Four a year: the input shaft of a rover arm's strain wave joint. It takes the gearmotor's torque to the wave generator and also turns a sensor pulley outside. The joint plate's inner face is z = 0, positive toward the motor.

Along the shaft sit:

- pulley, 8 mm bore, z = −74 to −50, with an M4 set screw at z = −54
- rubber seal for a 15 mm shaft, z = −8.3 to −5.3
- ball bearing, 15 mm bore, z = −5 to 0, bonded to the shaft
- wave generator, 11 mm bore, z = 1.5 to 18, with a 4 x 4 x 14 key; it must not creep along the shaft
- the motor's hollow output, a D bore of 8 mm with its flat 3.5 mm from the axis, from z = 49 on

The torque is 1.3 N m, 1.6 at the peak, at 200 rpm. The pulley end is open to sand and damp.

Corrosion picks the material, since a seal lip runs on bare metal next to wet sand. 303 stainless needs no plating and turns easily.

The shaft is 137 mm long and steps down from a collar. The 18 mm collar, 1.5 mm thick, separates bearing and wave generator. An E-clip groove at z = 18 traps the generator against it.

Outward, the 15 mm bearing diameter simply runs on to z = −50. That keeps the overhang to the pulley stiff and gives the pulley a shoulder. It is 0.03 mm under size for the bonding compound.

Both ends are 8 mm. At 1.6 N m the round section sees 16 × 1,600 / (π × 8³) = 16 MPa, and the flats take off only 0.5 mm. One flat, from z = 46 to 62, drives in the motor's D bore; the other takes the set screw. Flats and key seat lie on the same side, so one clamping mills all three.

The model, in CadQuery:

```python
"""Joint shaft."""

import cadquery as cq

LEAD_IN = 0.5
BOND_GAP = 0.03
OUTPUT_Z = 39
WEB = 9
INPUT_BEARING, WAVE_BORE, WAVE_HUB, SHAFT_END_D, SHAFT_FLAT = (15, 24, 5), 11, (1.5, 18), 8, 3.5
KEY, KEY_L, WAVE_KEY_X, QUILL_IN = 4, 14, 3, 14  # DIN 6885 and the floor of its seat; the shaft's length beyond z = 48, 13 of it in the motor's D bore
PULLEY_L = 24
PULLEY_Z = -74


def turned(profile):
    """Revolves a half section of (diameter, z) points about z."""
    points = [(d / 2, z) for d, z in profile]
    return cq.Workplane("XZ").polyline(points).close().revolve(360, (0, 0, 0), (0, 1, 0))


def wave_seat():
    """(diameter, z) of the collar, the wave generator's seat and the groove for DIN 6799 9."""
    d, (collar, end) = WAVE_BORE - 0.02, WAVE_HUB
    return [(INPUT_BEARING[0] - BOND_GAP, 0), (18, 0), (18, collar), (d, collar), (d, end), (9, end), (9, end + 1.3), (d, end + 1.3), (d, end + 3),
            (d - 1, end + 3.5)]


def key_seat():
    return cq.Workplane("YZ").workplane(offset=WAVE_KEY_X).center(0, sum(WAVE_HUB) / 2).slot2D(KEY_L, KEY, 90).extrude(KEY)


def flat(z0, z1):
    return cq.Workplane("XY", origin=(SHAFT_FLAT, 0, z0)).box(SHAFT_END_D, 2 * SHAFT_END_D, z1 - z0, centered=(False, True, False))


d, start, step, end = SHAFT_END_D - 0.02, PULLEY_Z - 1, PULLEY_Z + PULLEY_L, OUTPUT_Z + WEB + QUILL_IN
result = (
    turned([(0, start), (d - 1, start), (d, start + LEAD_IN), (d, step), (INPUT_BEARING[0] - 1, step), (INPUT_BEARING[0] - BOND_GAP, step + LEAD_IN),
            *wave_seat(), (d, WAVE_HUB[1] + 3.5), (d, end - LEAD_IN), (d - 1, end), (0, end)])
    .cut(key_seat())
    .cut(flat(OUTPUT_Z + WEB - 2, end))  # drives in the motor's D bore
    .cut(flat(step - 10, step - 1))  # for the pulley's set screw
)
```
